The lithium pack in our small combat robot needs cushioning above and below. It is a soft pouch, 17 × 46 and 12 high, that swells a little in use and takes hard knocks in every fight.

With the robot closed, there is a gap of 4.2 mm between pack and floor. The same gap lies above, where a frame 8 × 22 in the cover presses down over the pack's middle. Fences hold the pack's corners, so nothing is needed sideways. The part must stay put when the pack is changed after each fight. One design should serve both places: two per robot, four a year.

A pouch cell must be held without hard points and still have room to swell, so this is soft foam. It is cut from self-adhesive sheet, which keeps it in place when the pack comes out.

The sheet is 6 mm thick. In the 4.2 gap it is squeezed by 1.8, or 30%: enough to hold the pack, with foam left to give way as the cells swell.

At 10 × 26 it reaches 1 mm past the cover's frame along its long sides and 2 mm at its ends, so the frame's edge never meets the pouch. It stays well inside the pack's 17 × 46 outline. The corners are rounded to 1.5. Both places have the same gap, so one outline does for both.

CAD program (build123d, mm):

```python
"""Battery pad. Drawn at its free thickness; the lid squeezes it by 30%."""

from build123d import *

BATTERY_PAD = (10, 26, 6)


def pad(length, width, thickness):
    with BuildPart() as foam:
        with BuildSketch():
            RectangleRounded(length, width, 1.5)
        extrude(amount=thickness)
    return foam.part


result = pad(*BATTERY_PAD)
```
